- Side panel of a hood in front of a rover's electronics box. The hood keeps sand off wiring, and a 2.4 GHz radio works just behind it.
- Datum: the panel's lower rear corner, y forward, z up.
- Neighbours' inner faces: floor plate at z 0; box wall at y 0; flat top at z 114, back to front as far as y 27; from there a cover slopes down to y 96, z 54; front panel at y 96.
- Those three covers reach over this panel's edges to its outer face.
- It is joined to all of them by 12 mm square metal blocks tapped M3, in the corners inside. Their places along the edges are free.
- No load but handling.
- Two a year, one for each side.

A metal panel would shade the radio, and the shape is flat, so this is 3 mm black acrylic. The laser cuts outline and holes in one go and leaves a finished edge.

The outline is a pentagon, 96 mm long, 114 high at the rear and 54 at the front. Top, slope and front lie over its edges, so those edges are hidden and need no mitre.

Seven 3.4 mm holes take M3 screws into the blocks. One is at the foot, one at the rear, one at the top, two at the front, and two lie along the slope, which is 91 mm long. Each sits 6 mm from the edge it serves, which is the middle of a 12 mm block. That leaves 4.3 mm of acrylic beside the hole.

The panel has no front or back, so the same cut serves both sides of the hood.

CAD program (FreeCAD, mm):

```python
"""Hood side, drawn flat in the rover's measures: x runs forward, y up, and z through the sheet.

The brief's datum, the lower rear corner, lies at x -103, y 186.
"""

import math
import FreeCAD as App
import Part
from FreeCAD import Vector

SHEET = 2  # all aluminium panels and arm plates
ACRYLIC = 3  # box panels
CLEAR = {2: 2.2, 3: 3.4, 4: 4.5, 5: 5.5}  # clearance holes
CHASSIS_TOP = 182
BASE_LOW = CHASSIS_TOP + SHEET
BASE_TOP = BASE_LOW + SHEET
BOX_FRONT = -103
BOX_TOP = 303
HOOD_FRONT, HOOD_RIDGE, HOOD_SLOPE = -4, -76, 41
CEILING = BOX_TOP - ACRYLIC
HOOD_RUN = HOOD_FRONT - ACRYLIC - HOOD_RIDGE
HOOD_EAVE = CEILING - HOOD_RUN * math.tan(math.radians(HOOD_SLOPE))
BLOCK = 12
BLOCK_STAGGER = 4


def sin(degrees):
    return math.sin(math.radians(degrees))


def cos(degrees):
    return math.cos(math.radians(degrees))


NORTH, ABOVE = Vector(1, 0, 0), Vector(0, 1, 0)
DOWNHILL, SLOPE_OUT = Vector(cos(HOOD_SLOPE), -sin(HOOD_SLOPE), 0), Vector(sin(HOOD_SLOPE), cos(HOOD_SLOPE), 0)
RIDGE, EAVE = Vector(HOOD_RIDGE, CEILING, 0), Vector(HOOD_FRONT - ACRYLIC, HOOD_EAVE, 0)
INSET = ACRYLIC + BLOCK / 2  # from a panel's outside to the middle of its blocks
TOP_LINE, FOOT_LINE = BOX_TOP - INSET, BASE_TOP + BLOCK / 2

under_slope = RIDGE - SLOPE_OUT * (BLOCK / 2)
panel_blocks = [  # middle, and the way from there to the screw through this panel
    (Vector(BOX_FRONT + BLOCK / 2, 268, 0), ABOVE),
    (Vector(-92, TOP_LINE, 0), NORTH),
    (under_slope + DOWNHILL * 26, DOWNHILL),
    (under_slope + DOWNHILL * 70, DOWNHILL * -1),
    (Vector(HOOD_FRONT - INSET, 227, 0), ABOVE * -1),
    (Vector(HOOD_FRONT - INSET, 200, 0), ABOVE * -1),
    (Vector(-46, FOOT_LINE, 0), NORTH),
]

corners = [
    Vector(BOX_FRONT, BASE_TOP, 0),
    Vector(EAVE.x, BASE_TOP, 0),
    EAVE,
    RIDGE,
    Vector(BOX_FRONT, CEILING, 0),
]
screws = [middle + along * BLOCK_STAGGER for middle, along in panel_blocks]

panel = Part.Face(Part.makePolygon(corners + corners[:1])).extrude(Vector(0, 0, ACRYLIC))
holes = [Part.makeCylinder(CLEAR[3] / 2, ACRYLIC + 2, point - Vector(0, 0, 1)) for point in screws]

result = panel.cut(holes)
Part.show(result)
```
